The upper shell of a palm-sized folding quadcopter covers its circuit board and forms the upper bearings of two front arms. From a datum on the ground at mid-body (x aft, y right, z up), its rim surrounds a deck whose underside lies at z 23.1; hollow towers for 1.2 x 4 mm screws end at z 30 at (-19, ±7) and z 28 at (34, ±7); arm trunnions, 3.3 mm in diameter and 1.7 high, rise from z 29.85 at (-18.3, ±18.2), each passing two motor leads; the arms swing 115° outward from pointing aft and stop against this shell; a power switch with 0.15 mm stroke tops out at z 31.0 at (10.7, 0); a foam pad for the board's barometer, 3.6 mm square, sticks to a seat under the roof at z 34.4 at (14, -3.5); a camera tilts below the nose, under a channel 20.6 mm wide at z 23.1 and 14.7 at its top, z 25.6; and two flanged 3 mm lamps shine forward. The folded arms' round ends, 7.0 mm in radius about (34.5, ±20.9), lie close beside the shell's tail, their folded blades pass over the roof's sides above z 37, lift puts 2.4 N sideways on each trunnion, and 200,000 shells are needed a year.

A thin shell with this many inner seats calls for moulding, and ABS is light and stiff enough at a 1.0 mm wall. One core forms the inside and the arm bays; a slide forms the nose and lamp pockets.

- Four bosses come down to the towers, with 0.95 mm pilots for thread-forming screws.
- Rings with 3.5 mm bores take the trunnions. Each has a gate facing aft for the leads, because lift presses the trunnion inboard, away from that gap.
- A rib across the roof ties the hinge areas together, and thickened walls back the open arms' stops.
- The power key is a tongue cut free in the roof by a 0.5 mm slit, so it needs no separate button. Its post ends at z 31.2. It moves 0.2 mm to the switch and 0.15 mm to close it.
- The roof peaks near z 36.7, lower than the folded blades over its sides.

The model, in build123d:

```python
"""Canopy."""

from functools import cache
from math import acos, cos, radians, sin, tan
from build123d import *

ADD, CUT, KEEP = Mode.ADD, Mode.SUBTRACT, Mode.INTERSECT
WALL = 1.05
CANOPY_T = 1.0
RIB = 1.05
DRAFT = 1.0
SCREW_L = 4.0
PILOT_D = 0.95
BOSS_D = 3.1
HEAD_SEAT = 1.0
TIP_ROOM = 0.6
ROTOR_Y = 20.9
FRONT_X = 34.5
FRONT_Z = 26.35
ROOT_TOP = 3.5
PIVOT = {"front": (-52.8, 2.7), "rear": (-46.75, 0.0)}
TRUNNION_D = 3.3
TRUNNION_H = 1.7
WIRE_BORE = 1.4
GAP_OVER = 0.05
DECK_Z = 23.1
CANOPY_PLAN = [(-45.0, 13.0, 1.0), (-26.0, 20.0, 20.0), (-13.2, 21.35, 2.0), (-5.4, 15.5, 1.5), (14.0, 15.2, 200.0), (39.2, 13.4, 3.0)]
ROOF_ROWS = [(-47.0, 32.5, 0.15), (-41.0, 33.6, 0.25), (-29.0, 35.1, 0.45), (-17.0, 35.8, 0.6), (-5.0, 36.0, 0.65),
             (7.0, 35.85, 0.65), (19.0, 35.15, 0.65), (31.0, 34.0, 0.6), (43.0, 32.2, 0.5)]  # x, crease height, crown
CREASE_Y, FACET_SLOPE, EAVE_W, EAVE_H = 10.3, 0.24, 1.3, 0.95
NOSE_X, NOSE_Y, NOSE_Z, NOSE_LEAN, BROW_R = -41.3, 10.7, 33.4, 6.2, 0.5
CORNER_ANGLE, CORNER_LEAN = 43, 8.6  # the headlights' facets
CHIN_Z, CHIN_TOP_Y, CHIN_FOOT_Y, CHIN_END = 25.6, 7.35, 10.3, -31.0  # the channel over the camera
PANEL_Z, PANEL_W, PANEL_H, PANEL_DEPTH = 29.3, 17.0, 4.0, 0.6  # the recessed strip in the nose
POCKET_Y, POCKET_Z, POCKET_W, POCKET_H, POCKET_DEPTH, POCKET_PAD, POCKET_SLANT = 14.05, 27.8, 5.6, 6.8, 4.3, 1.0, 25  # a headlight's pocket
LAMP_X, LAMP_Y, LAMP_Z, LAMP_HOLE = -30.0, 13.7, 27.5, 3.1  # seat of a 3 mm LED with its 3.8 flange
BAY_X, BAY_END = -26.45, -2.2  # the opening for a front arm
TIE_X, TIE_Z = -20.3, 32.5  # a rib across the roof, from hinge to hinge
KEY_X, KEY_D, KEY_SLIT, KEY_NECK, KEY_ROOT = 8.2, 7.4, 0.5, 4.4, 2.0  # the power key
SWITCH_X, KEY_GAP = 10.7, 0.2  # its plunger, near the tongue's tip
SYMBOL_D, SYMBOL_W, SYMBOL_Z = 4.8, 0.7, 36.15
TOWERS = [(-19.0, 7.0, 30.0), (34.0, 7.0, 28.0)]  # x, y, where the canopy's boss meets the chassis's tower
BAY_Z = FRONT_Z + ROOT_TOP + GAP_OVER
BOARD_X = 8.0
BOARD_Z = 28.6
BOARD_T = 0.8
SWITCH_H = 1.6  # Omron B3U-1000P, which closes after 0.15
BAROMETER = (6.0, -3.5)
FOAM_W = 3.6
FOAM_PAD_Z = 34.4
FRONT_PIVOT = (FRONT_X + PIVOT["front"][0], ROTOR_Y - PIVOT["front"][1])


def lean(height, taper=DRAFT):
    return abs(height) * tan(radians(taper))


def toward(at, length, angle):
    return at[0] + length * cos(radians(angle)), at[1] + length * sin(radians(angle))


def both_sides(half):
    """A symmetric outline from its right half."""
    return [(x, -y, r) for x, y, r in half] + half[::-1]


def pairs(points):
    return [(x, side * y, *rest) for x, y, *rest in points for side in (-1, 1)]


def rectangle(x0, x1, y0, y1, r=0.0):
    return [(x0, y0, r), (x1, y0, r), (x1, y1, r), (x0, y1, r)]


def rim(corners, inset=0.0, z=0.0):
    """The wire through corners (x, y, radius), moved inward by inset; z is a height or a function of x and y."""
    points = [Vector(x, y) for x, y, _ in corners]
    sense = 1 if sum(a.cross(b).Z for a, b in zip(points, points[1:] + points[:1])) > 0 else -1
    lift = lambda p: Vector(p.X, p.Y, z(p.X, p.Y) if callable(z) else z)
    bends = []
    for k, (point, (_, _, r)) in enumerate(zip(points, corners)):
        come, go = (point - points[k - 1]).normalized(), (points[(k + 1) % len(points)] - point).normalized()
        turn, convex = acos(come.dot(go)), 1 if come.cross(go).Z * sense > 0 else -1
        inward = (go - come).normalized()
        point += inward * (convex * inset / cos(turn / 2))
        r = max(r - convex * inset, 0.25) if r else 0
        bends.append([lift(p) for p in (point - come * r * tan(turn / 2), point + inward * r * (1 / cos(turn / 2) - 1), point + go * r * tan(turn / 2))])
    edges = []
    for (start, middle, end), (onward, _, _) in zip(bends, bends[1:] + bends[:1]):
        edges += [Edge.make_three_point_arc(start, middle, end)] if (end - start).length > 1e-5 else []
        edges += [Edge.make_line(end, onward)] if (onward - end).length > 1e-5 else []
    return Wire(edges)


def sketch(corners, inset=0.0, z=0.0, on=Plane.XY):
    return on * Face(rim(corners, inset, z))


def block(corners, z0, z1, inset=0.0, taper=DRAFT, mode=ADD, on=Plane.XY):
    """Extrudes an outline from z0 to z1; it narrows toward z1 by the taper."""
    way = on.z_dir * (1 if z1 > z0 else -1)
    solid = Solid.extrude(sketch(corners, inset, z0, on), way * abs(z1 - z0))
    if taper:
        solid = solid.draft([f for f in solid.faces() if abs(f.normal_at().dot(way)) < 0.5], Plane(on.origin + on.z_dir * z0, z_dir=way), taper)
    add(solid, mode=mode)
    return solid


def turned(profile, at=(0, 0), mode=ADD, on=Plane.XY):
    """Revolves a profile of (radius, z) about the upright through at."""
    plane = on.shift_origin(on.from_local_coords((at[0], at[1], 0)))
    face = plane * Face(Wire.make_polygon([(r, 0, z) for r, z in profile]))
    return revolve(face, Axis(plane.origin, plane.z_dir), mode=mode)


def post(at, d, z0, z1, taper=DRAFT, tip=0.0, mode=ADD, on=Plane.XY):
    """A round boss of diameter d at z0, narrowing toward z1, where tip is its lead-in chamfer."""
    r, way = d / 2 - lean(z1 - z0, taper), 1 if z1 > z0 else -1
    end = [(r, z1 - way * tip), (r - tip, z1)] if tip else [(r, z1)]
    return turned([(0, z0), (d / 2, z0), *end, (0, z1)], at, mode, on)


def bore(at, d, z0, z1, taper=0.0, mouth=0.0, on=Plane.XY):
    """A hole that opens at z0, where mouth is its lead-in chamfer."""
    way = 1 if z1 > z0 else -1
    start = [(d / 2 + mouth, z0), (d / 2, z0 + way * mouth)] if mouth else [(d / 2, z0)]
    return turned([(0, z0), *start, (d / 2 - lean(z1 - z0, taper), z1), (0, z1)], at, CUT, on)


def screw_boss(at, z0, z1, depth=SCREW_L - HEAD_SEAT + TIP_ROOM, on=Plane.XY, pilot=PILOT_D):
    """A boss whose free end at z0 takes a thread-forming screw; its foot is at z1."""
    post(at, BOSS_D - PILOT_D + pilot + 2 * lean(z1 - z0, 0.6), z1, z0, 0.6, on=on)
    bore(at, pilot, z0, z0 + (depth if z1 > z0 else -depth), mouth=0.2, on=on)


def hinge_socket(at, z0, z1, gate):
    """The ring that takes a right arm's trunnion from below; the motor's leads leave it by a gate, toward that angle."""
    post(at, TRUNNION_D + 0.2 + 2 * RIB, z1, z0, 0.6)
    bore(at, TRUNNION_D + 0.2, z0, z1, mouth=0.2)
    block(rectangle(-WIRE_BORE / 2, WIRE_BORE / 2, z0, z1), 0, TRUNNION_D - 0.4, taper=0, mode=CUT, on=radial(at, 0, gate))


def radial(at, z, angle):
    """A plane across the ray that leaves at toward angle; its y is up."""
    return Plane((at[0], at[1], z), x_dir=(*toward((0, 0), 1, angle + 90), 0), z_dir=(*toward((0, 0), 1, angle), 0))


ALONG_X = Plane.YZ  # sketches of (y, z), extruded along x
ALONG_Y = Plane.XZ  # sketches of (x, z), extruded along -y


def roof_z(x, y):
    """Height of the roof's side facets."""
    (x0, z0, _), (x1, z1, _) = next((a, b) for a, b in zip(ROOF_ROWS, ROOF_ROWS[1:]) if x <= b[0])
    return z0 + (z1 - z0) * (x - x0) / (x1 - x0) - FACET_SLOPE * max(abs(y) - CREASE_Y, 0)


@cache
def roof(drop=0.0):
    """All that lies under the roof: a crowned middle between two creases, and a facet on each side."""
    sections = []
    for x, crease, crown in ROOF_ROWS:
        z, edge = crease - drop, crease - drop - FACET_SLOPE * (25 - CREASE_Y)
        sides = Wire.make_polygon([(x, CREASE_Y, z), (x, 25, edge), (x, 25, 15), (x, -25, 15), (x, -25, edge), (x, -CREASE_Y, z)], close=False)
        sections.append(Wire([*sides.edges(), Edge.make_three_point_arc((x, -CREASE_Y, z), (x, 0, z + crown), (x, CREASE_Y, z))]))
    return Solid.make_loft(sections)


def nose_plan(back=0.0):
    """The nose and the headlights' facets at the canopy's rim, set back along x."""
    front, slant = NOSE_X + lean(NOSE_Z - DECK_Z, NOSE_LEAN), tan(radians(90 - CORNER_ANGLE))
    corner = NOSE_X + lean(NOSE_Z - DECK_Z, CORNER_LEAN) / sin(radians(CORNER_ANGLE))
    return both_sides([(front + back, NOSE_Y + (front - corner) / slant, 1.5), (corner + back + (26 - NOSE_Y) * slant, 26, 0), (45, 26, 0)])


def facet_x(y, z):
    """Where the right headlight's facet lies."""
    return NOSE_X + (y - NOSE_Y) / tan(radians(CORNER_ANGLE)) + (NOSE_Z - z) * tan(radians(CORNER_LEAN)) / sin(radians(CORNER_ANGLE))


@cache
def nose(back=0.0, corner=1.5):
    """All that lies behind the nose and the facets, which lean forward."""
    with BuildPart() as behind:
        block([(x, y, 0) for x, y, _ in nose_plan(back)], DECK_Z, 40, taper=0)
        for angle, way in ((NOSE_LEAN, (-1, 0)), *((CORNER_LEAN, toward((0, 0), 1, 180 + side * (90 - CORNER_ANGLE))) for side in (-1, 1))):
            draft(max(behind.faces(), key=lambda f: f.normal_at().dot(Vector(way))), Plane.XY.offset(DECK_Z), -angle)
        if corner:
            fillet(behind.edges().filter_by(lambda e: e.center().X < NOSE_X + back + 2 and DECK_Z + 1 < e.center().Z < 39), corner)
    return behind.part


@cache
def canopy_skin(inset=0.0):
    """The canopy as a solid; with an inset, the room inside it."""
    plan, foot = both_sides(CANOPY_PLAN), DECK_Z - (1 if inset else 0)
    eave = lambda x, y: roof_z(x, y) - EAVE_H + FACET_SLOPE * (EAVE_W - inset) - 0.75 * inset
    rise = lambda x, y: eave(x, y) + 2.2 * (EAVE_H / EAVE_W - FACET_SLOPE)
    with BuildPart() as skin:
        add(Solid.make_loft([rim(plan, inset, foot), rim(plan, inset + 0.17, eave), rim(plan, inset + 2.37, rise), rim(plan, inset + 2.37, 40)], ruled=True))
        add(roof(inset), mode=KEEP)
        if inset:
            block(nose_plan(PANEL_DEPTH / 2), foot, 40, inset, mode=KEEP)
        else:
            add(nose(corner=0), mode=KEEP)
            fillet(skin.edges().filter_by(lambda e: all(v.X < CHIN_END and v.Z > NOSE_Z - 3 for v in e.vertices())), BROW_R)
            add(nose(), mode=KEEP)
    return skin.part


@cache
def arm_bays():
    """The openings in the canopy's sides for the front arms."""
    with BuildPart() as bays:
        block(rectangle(BAY_X, BAY_END, 13.8, 25), DECK_Z - 1, BAY_Z, -0.1, 0.8)
        mirror(about=Plane.XZ)
    return bays.part


@cache
def chin_channel(grow=0.0):
    """The channel under the nose, over the camera."""
    flank = (CHIN_FOOT_Y - CHIN_TOP_Y) / (CHIN_Z - DECK_Z)
    with BuildPart() as channel:
        block([(-CHIN_FOOT_Y - flank, DECK_Z - 1, 0), (CHIN_FOOT_Y + flank, DECK_Z - 1, 0), (CHIN_TOP_Y, CHIN_Z, 0), (-CHIN_TOP_Y, CHIN_Z, 0)], -60, CHIN_END + 3, -grow, 0, on=ALONG_X)
        block([(CHIN_END + 2, DECK_Z - 1, 0), (CHIN_END + 6, DECK_Z - 1, 0), (CHIN_END + 6, DECK_Z + 5, 0), (CHIN_END - 10, DECK_Z + 5, 0)], -20, 20, grow, 0, CUT, ALONG_Y)
    return channel.part


@cache
def lamp_housing():
    """The walls round the right headlight's pocket and the seat of its LED, inside the canopy."""
    with BuildPart() as housing:
        block(rectangle(-43, LAMP_X - 0.1, POCKET_Y - POCKET_W / 2 - WALL - 0.2, 22), 36, DECK_Z, -0.14, 0.6)
        block(nose_plan(POCKET_DEPTH + 1.2), DECK_Z, 37, taper=0.6, mode=CUT)
        block(rectangle(LAMP_X - 5, LAMP_X - 0.1, LAMP_Y - 2.5, LAMP_Y + 2.5), 36, LAMP_Z - 2.6, -0.14, 0.6)
    return housing.part


@cache
def lamp_pocket():
    """The right headlight's pocket, with a chamfered pad on its floor and the hole for the LED."""
    y0, y1, z0, z1 = POCKET_Y - POCKET_W / 2, POCKET_Y + POCKET_W / 2, POCKET_Z - POCKET_H / 2, POCKET_Z + POCKET_H / 2
    mouth = [(y0 - 0.2, z0, 1.5), (y1, z0, 1.5), (y1, z1 - 1.5, 1.8), (y0 + 0.2, z1 + 0.3, 1.5)]
    with BuildPart() as pad:
        loft([sketch(mouth, inset, lambda y, z: facet_x(y, z) + depth, ALONG_X) for depth, inset in ((POCKET_DEPTH + 0.2, 0.15), (POCKET_DEPTH - POCKET_PAD, 0.95))], ruled=True)
    with BuildPart() as pocket:
        block(mouth, -43, LAMP_X - WALL - 0.1, -0.1, on=ALONG_X)
        edge = (facet_x(y1, POCKET_Z) - 0.3, y1)  # the outer side slants inward, so that its wall thickens soon
        block([(*edge, 0), (*toward(edge, 4, -POCKET_SLANT), 0), (*toward(edge, 4, POCKET_SLANT), 0)], z0 - 1, z1 + 1, taper=0, mode=CUT)
        add([nose(POCKET_DEPTH), pad.part], mode=CUT)
        post((LAMP_Y, LAMP_Z), LAMP_HOLE + 0.15, -38, LAMP_X + 0.2, 0.5, on=ALONG_X)
    return pocket.part


@cache
def key_slit():
    """The slit that frees the power key as a tongue: its plunger goes 0.35 and closes the power switch, at about 4.5 N and 22 MPa."""
    with BuildPart() as slit:
        post((KEY_X, 0), KEY_D + 2 * KEY_SLIT, 34, 38, 0)
        block(rectangle(KEY_ROOT, KEY_X, -KEY_NECK / 2 - KEY_SLIT, KEY_NECK / 2 + KEY_SLIT), 34, 38, taper=0)
        block(rectangle(KEY_ROOT, KEY_X, -KEY_NECK / 2, KEY_NECK / 2), 34, 38, taper=0, mode=CUT)
        bore((KEY_X, 0), KEY_D, 34, 38)
    return slit.part


@cache
def make_canopy():
    with BuildPart() as fittings:
        add(lamp_housing())
        for x, y, z in TOWERS:
            screw_boss((x, y), z, 37)
        block(rectangle(BAY_X + 1.5, FRONT_PIVOT[0] - 1.5, FRONT_PIVOT[1] - 1.3, 22), 35, BAY_Z, taper=0.6)  # backs the stop of the open arm
        block(rectangle(LAMP_X - 1, BAY_X + 2, FRONT_PIVOT[1] - 1.3, FRONT_PIVOT[1] + 0.2), 35, BAY_Z, taper=0.6)  # ties it to the headlight's housing
        block([(LAMP_X - 1, LAMP_Y + 2.1, 0), (BAY_X - 0.1, FRONT_PIVOT[1] - 0.4, 0), (BAY_X - 0.1, 22, 0), (LAMP_X - 1, 22, 0)], 35, DECK_Z, -0.15, 0.6)  # thickens the stop's wall
        block(rectangle(TIE_X - RIB / 2, TIE_X + RIB / 2, 0, FRONT_PIVOT[1] - 1.5), 37, TIE_Z, -0.05, 0.6)
        hinge_socket(FRONT_PIVOT, BAY_Z, 35, 0)  # the gate looks aft, as lift and landing press the trunnion inboard
        mirror(about=Plane.XZ)
        block(rectangle(CANOPY_PLAN[-1][0] - WALL - 0.02, 45, -15, 15), DECK_Z, 37, taper=-1)  # the tail wall, which takes the gate, is thicker
        post((KEY_X, 0), KEY_D - 0.6, 37, SYMBOL_Z - CANOPY_T - 0.15)
        post((SWITCH_X, 0), 2.0, 37, BOARD_Z + BOARD_T + SWITCH_H + KEY_GAP)
        post((BOARD_X + BAROMETER[0], BAROMETER[1]), FOAM_W, 37, FOAM_PAD_Z)
        bore((BOARD_X + BAROMETER[0], BAROMETER[1]), FOAM_W - 2 * RIB, FOAM_PAD_Z, 37)
    with BuildPart() as symbol:
        turned([(SYMBOL_D / 2 - SYMBOL_W, 34), (SYMBOL_D / 2, 34), (SYMBOL_D / 2, 38), (SYMBOL_D / 2 - SYMBOL_W, 38)], (KEY_X, 0))
        block(rectangle(KEY_X - SYMBOL_D, KEY_X, -1.1, 1.1), 34, 38, taper=0, mode=CUT)
        block(rectangle(KEY_X - SYMBOL_D / 2 - 0.5, KEY_X, -SYMBOL_W / 2, SYMBOL_W / 2), 34, 38, taper=0)
        block([(0, 33, 0), (16, 33, 0), (16, SYMBOL_Z - 0.3, 0), (0, SYMBOL_Z + 0.3, 0)], -5, 5, taper=0, mode=CUT, on=ALONG_Y)
    with BuildPart() as panel:
        block(rectangle(-PANEL_W / 2, PANEL_W / 2, PANEL_Z - PANEL_H / 2, PANEL_Z + PANEL_H / 2, 1.3), -42, -39, -0.1, 5, on=ALONG_X)
        add(nose(PANEL_DEPTH), mode=CUT)
    with BuildPart() as room:
        add(canopy_skin(CANOPY_T))
        add(fittings.part, mode=CUT)
    with BuildPart() as canopy:
        add(canopy_skin())
        add(room.part, mode=CUT)
        add([arm_bays(), chin_channel(), lamp_pocket(), lamp_pocket().mirror(Plane.XZ), panel.part, key_slit(), symbol.part], mode=CUT)
        for at in pairs([FRONT_PIVOT]):
            bore(at, TRUNNION_D + 0.2, FRONT_Z, FRONT_Z + ROOT_TOP + TRUNNION_H + 0.3)
    return canopy.part


result = make_canopy()
```
